This part closes the motor end of a tracked carrier's hull. Positions are from the hull's centre plane and the ground.

- The side sheets' outer faces are at 113 mm either side, the floor's underside at 61, and the deck frame's underside at 367. Nothing may hang below 50.
- A plate carrying a sprocket bearing joins each side edge between heights 112 and 180. It pushes or pulls across the hull with up to 1.8 kN.
- A battery isolator sits on the centre line at 305: body 40 mm across, two M4 screws 60 apart.
- Two brake-release controls with M10 sleeves sit at 59 either side, height 316.
- Two motors behind give off about 210 W each. Their reducers stand between, 12 mm behind this wall and from height 66 to 246. Outside air must reach them by its own draught, but a 12 mm finger must not.
- Outdoors, mud and rain. 60 a year.

Everything here is a flat outline with openings, so I laser-cut it from 3 mm S235 and weld it in; 60 a year would not repay a punching die. It is 226 mm wide and reaches from 60 to 367.

Cool air should enter low and warm air leave high. I cut six slots round height 170 and six round 250, each 70 x 8 mm, which gives about 3,300 mm² a bank. Eight millimetres keeps a finger out. By draught alone this fails: with the air inside 30 K warmer and 80 mm between the banks, about 0.54 litres a second flow, which carry off some 19 W of the motors' 420 W. Slots for all of it would need more area than the whole wall has. So no wall that I could draw meets the brief's need for cooling by draught, and a fan goes against it. The lead engineer must choose before the wall is made: allow a fan, or keep to draught and limit the motors' load and running time to what a temperature test shows they bear. I advise the fan, since 19 W is under a twentieth of the heat at full load. It must be rainproof, sit outside this wall and drive 12 litres a second in through the low bank, and a duct must lead from the motors' far ends over the reducers to the high one. Without the duct the air would turn up in the 12 mm before the reducers and leave without reaching the motors. The slots alone take about 45 Pa, and the way past the reducers and the duct add to that; the motors' temperature at full load must then be tested. The model below has the slots alone; if the fan is allowed, the holes for its screws must be added.

The slots lie across the hull, along the bearing plates' force, so that this runs in the strips between them. Of the 68 mm height that is loaded, two slots take 16. That leaves 52 x 3 = 156 mm², and 1.8 kN makes 12 MPa.

The isolator gets a 42 mm hole and two tapped M4 holes, so no nuts are needed behind it. The release sleeves pass through 11 mm holes.

The model, in build123d:

```python
"""Drive wall, drawn flat: x runs across the hull from its centre plane, y is the height above the ground, and z = 0 is the outer face."""

from build123d import *

DECK_Z = 400
DECK_T = 3
TUBE = 30
CLEAR = {3: 3.2, 4: 4.5, 5: 5.5, 6: 6.6, 8: 9, 10: 11}  # clearance holes by thread
HULL_W = 226
SHEET_T = 3
SIDE_T = 2.5
HULL_IN = HULL_W - 2 * SIDE_T
HULL_TOP = DECK_Z - DECK_T - TUBE
FLOOR_Z = 61
AIR_SLOT, AIR_PITCH, AIR_Z = (70, 8), (100, 20), (170, 250)  # cooling air, in low and out high at the drive end
LUG_R = 138
END_LIFT = 8  # the track runs this far clear of the ground under the sprocket
AXIS_Z = LUG_R + END_LIFT
REDUCER_W = 103
INPUT_UP = 63
REDUCER_X = (HULL_IN - REDUCER_W) / 2
LEVER_L = 107
MOTOR_Z = AXIS_Z + INPUT_UP
RELEASE_Z = MOTOR_Z + LEVER_L
ISOLATOR_Z, ISOLATOR_SPAN, ISOLATOR_HOLE = 305, 60, 42  # on the drive wall, in reach under any load
SIDES = (-1, 1)
ISOLATOR_TAPS = [(s * ISOLATOR_SPAN / 2, ISOLATOR_Z) for s in SIDES]

with BuildPart() as wall:
    with BuildSketch():
        with Locations((0, (FLOOR_Z - 1 + HULL_TOP) / 2)):
            Rectangle(HULL_W, HULL_TOP - FLOOR_Z + 1)
        with Locations(*[(0, z) for z in AIR_Z]):
            with GridLocations(*AIR_PITCH, 2, 3):
                SlotOverall(*AIR_SLOT, mode=Mode.SUBTRACT)
        with Locations((0, ISOLATOR_Z)):
            Circle(ISOLATOR_HOLE / 2, mode=Mode.SUBTRACT)
        with Locations(*[(s * REDUCER_X, RELEASE_Z) for s in SIDES]):
            Circle(CLEAR[10] / 2, mode=Mode.SUBTRACT)
    extrude(amount=SHEET_T)
    with Locations(*ISOLATOR_TAPS):
        Hole(4 / 2)  # M4

result = wall.part
```
